Between each pair of poles in a small motor's stator, something must keep the copper wire off the iron. One piece serves one slot.

- Slot: two stems 1.9 mm wide at 45 degrees to each other, pole shoes whose backs lie 6.25 mm from the axis, yoke flats at 8.7 mm; stack 26.25 mm long.
- The shoes' outer corners lie 1.75 mm from each pole's middle and must be covered.
- A 0.6 mm winding needle enters between the shoes and needs about 1 mm clear.
- End insulators: their tongues reach 1.5 mm into the slot along the yoke, outward of 8.05 mm from the axis. Nearer the axis they leave 0.35 mm free above the stack.
- Supply 24 V; winding up to 130 °C.
- Goes in endwise before winding, and must stay put by itself.
- 400,000 a year.

Every tenth of a millimetre here is taken from the copper, so the liner is 0.2 mm polyester film, cut flat on a die and folded hot. The folded shape springs open against both stems and the yoke, and so holds itself during winding.

Its two lips fold behind the pole shoes and end 2.05 mm from each pole's middle. That is 0.3 mm past the shoe's corner, and still leaves 1 mm between the lips for the needle. The folds have an inside radius of 0.2 mm.

The liner is 26.75 mm long and stands 0.25 mm out of the stack at each end. These ears reach under the end insulators, so no bare iron edge shows where the wire turns over, and 0.1 mm of play remains. Beyond 8.0 mm from the axis the film is cut back by 1.85 mm at both ends, to make way for the tongues.

The part in build123d (millimetres):

```python
"""Slot liner. Folded film that springs open against the two poles and the yoke of one slot.

The z axis is the motor's axis; z = 0 is the liner's own end, 0.25 mm outside the stack.
"""

import math
from build123d import *

FRAME = 20
SHEET = 0.35
STATOR_SHEETS = 75
POLES = 8
YOKE_IN = 8.7  # from the axis to the yoke's inner flats
STEM_W = 1.9  # width of a pole's stem
SHOE_BACK = 6.25  # from the axis, at the stem
WALL = 0.6
SLOT_PLAY = 0.05  # from the insulators to the iron
LINER_T = 0.2
LINER_R = 0.2
LINER_LIP = 2.05  # from the pole's middle
LINER_PROUD = 0.25  # its ears stand out of the stack, under the end insulators
LINER_PLAY = 0.1  # at each end
TONGUE_L = 1.5  # the outer wall runs on into each slot, and locates the insulator on the yoke and the stems
POLE_ANGLE = 360 / POLES
STACK_L = STATOR_SHEETS * SHEET
WALL_OUT = YOKE_IN - SLOT_PLAY
COIL_OUT = WALL_OUT - WALL
LINER_L = STACK_L + 2 * LINER_PROUD
LINER_EAR = COIL_OUT - SLOT_PLAY  # from the axis; beyond it the liner is cut back for the tongues
LINER_NOTCH = LINER_PROUD + TONGUE_L + LINER_PLAY


def tan(degrees):
    return math.tan(math.radians(degrees))


def polar(r, degrees):
    return r * math.cos(math.radians(degrees)), r * math.sin(math.radians(degrees))


def turned(point, degrees):
    c, s = polar(1, degrees)
    return point[0] * c - point[1] * s, point[0] * s + point[1] * c


def across_slot(half):
    """Points on the side of the pole at +x, then their mirror images on the next pole's side."""
    return half + [turned((x, -y), POLE_ANGLE) for x, y in reversed(half)]


def octagon(to_flat, corner=0, to_slant=None):
    with BuildSketch(mode=Mode.PRIVATE) as sketch:
        slant = to_slant or to_flat
        Rectangle(2 * to_flat, 2 * to_flat)
        Rectangle(2 * slant, 2 * slant, rotation=POLE_ANGLE, mode=Mode.INTERSECT)
        if corner:
            fillet(sketch.vertices(), corner)
    return sketch.sketch


def face(inset, radius):
    points = across_slot([(SHOE_BACK + inset, LINER_LIP), (SHOE_BACK + inset, STEM_W / 2 + inset), (YOKE_IN - inset, STEM_W / 2 + inset)])
    points.insert(3, (YOKE_IN - inset, (YOKE_IN - inset) * tan(POLE_ANGLE / 2)))
    return points, radius
with BuildPart() as liner:
    with BuildSketch():
        with BuildLine():
            faces = [face(0, LINER_R + LINER_T), face(LINER_T, LINER_R)]
            for points, radius in faces:
                FilletPolyline(*points, radius=radius)
            for end in (0, -1):
                Line(faces[0][0][end], faces[1][0][end])
        make_face()
    extrude(amount=LINER_L, dir=(0, 0, 1))
    with BuildSketch(Plane.XY, Plane.XY.offset(LINER_L - LINER_NOTCH)):  # cut back for the insulators' tongues
        Circle(FRAME / 2)
        add(octagon(LINER_EAR), mode=Mode.SUBTRACT)
    extrude(amount=LINER_NOTCH, mode=Mode.SUBTRACT)

result = liner.part
```
